The backup batteries of a robot's encoders sit behind a small steel cover on the side of a connector box. The joint has to keep out grinding dust and splashes, and is opened whenever a cell is changed.

What the seal meets:
- the cover: flat steel, 3 mm thick, 68 × 134 mm with 4 mm corners;
- the box wall: flat painted steel with a 56 × 112 mm window, 4 mm corners, in the middle of the cover; the battery board passes through it, so it stays free;
- four M4 screws on 44 × 124 mm, and none along the two long sides.

The cover may bow by no more than 0.2 mm between its screws, and may stand up to 1.5 mm off the wall. 300 are needed a year.

The long sides have no screws, so the seal must be soft enough not to bow the cover over its 124 mm span. Closed-cell foam, 1.5 mm thick and squeezed to 1 mm, presses with about 0.1 N/mm². On two 6 mm lands that is 1.2 N per mm of length, and the 3 mm cover bows by about 0.1 mm. Solid rubber presses roughly ten times as hard and would open the joint in the middle.

Nothing in the joint stops the cover at 1 mm. The foam's 2780 mm² then push back with about 280 N, or 70 N on each screw, while an M4 driven tight pulls with over 1000 N, crushes the foam at the ends and bows the cover further. So the screws are turned in evenly until the gap is 1 mm, with fresh medium threadlocker each time, which holds them there and seals their threads through the wall.

The outline matches the cover and the opening matches the window. That gives 6 mm of land along the sides and 11 mm at the ends, where the screws pass through Ø4.5 holes. Each hole keeps 3.7 mm of foam on the window's side, so the seal runs on unbroken inside the screws.

Die cutting makes the outline, the opening and the holes in one stroke.

The part in FreeCAD (millimetres):

```python
"""Hatch gasket."""

import FreeCAD as App
import Part
from FreeCAD import Vector

GASKET = 1.5
CLEAR = {3: 3.4, 4: 4.5, 5: 5.5, 6: 6.6, 8: 9, 10: 11, 12: 13.5, 16: 18}


def grid(w, h, x=0, y=0):
    return [(x + a * w / 2, y + b * h / 2) for a, b in ((1, 1), (-1, 1), (-1, -1), (1, -1))]


HATCH, HATCH_WAY, HATCH_SCREWS = (68, 134, 3.04), (56, 112), grid(44, 124)  # carries the board, so that the cells are changed from outside
HATCH_GASKET = (*HATCH[:2], 4), (*HATCH_WAY, 4)  # outside and inside


def block(w, h, r, height):
    box = Part.makeBox(w, h, height, Vector(-w / 2, -h / 2, 0))
    return box.makeFillet(r, [e for e in box.Edges if e.BoundBox.ZLength > height / 2])


def gasket(outside, inside, screw_spots, screw=3):
    foam = block(*outside, GASKET).cut(block(*inside, GASKET))
    holes = [Part.makeCylinder(CLEAR[screw] / 2, GASKET, Vector(x, y, 0)) for x, y in screw_spots]
    return foam.cut(holes)


result = gasket(*HATCH_GASKET, HATCH_SCREWS, 4)
Part.show(result)
```
